A saw's lead screw runs between two flanged bronze bushes, and the bought parts vary in length. This piece sits on the screw's upper shoulder and sets the end play to between 0.2 and 0.7 mm. Measured from that shoulder, the bush's flange is 3.4 mm away, give or take 2.4. The shoulder is 32 mm across, the journal above it 24.8, and the flange 44. The screw thrusts with up to 3.7 kN and turns slowly in sea water. Four saws are built a year, each fitted on the bench.

The gap can be anything from 1.0 to 5.8 mm, so no single thickness will do. The answer is a plain ring cut from sheet, chosen at assembly between 0.5 and 5.5 mm thick. Steps of 0.5 just cover the allowed play, which is 0.5 wide, and leave nothing for the sheet, which may be rolled a tenth or so off its size. So gap and ring are both measured. Where no ring fits, or the sheet is not stocked in that thickness, as 3.5, 4.5 and 5.5 seldom are, the next thicker ring is ground down on the face toward the shoulder. The nominal one is 3 mm and leaves 0.4.

The outside is 44 mm, equal to the bush's flange, so the bronze has no uncovered rim in which a step could wear. The hole is 25.5 mm and slips over the journal with 0.7 to spare. On the shoulder the thrust presses with 3,700 N / 294 mm² = 13 MPa, which steel bears easily.

Stainless 316 stands the sea water. The laser leaves a burr, and one face runs on bronze, so the ring is tumbled.

CAD program (CadQuery, mm):

```python
"""Feed shim. Chosen on the bench to leave the lead screw 0.2 to 0.7 of end play, whatever the lengths of rails and screw; it runs on the upper bush's flange"""

import cadquery as cq

JOURNAL_D = 25
THRUST_D, FEED_SHIM_T = 44, 3  # the bushes' flanges, and the shim on the lead screw's upper shoulder, which is chosen from 0.5 to 5.5 thick

outside = THRUST_D
bore = JOURNAL_D + 0.5
thickness = FEED_SHIM_T

washer = cq.Workplane("XY").circle(outside / 2).circle(bore / 2).extrude(thickness)

result = washer
```
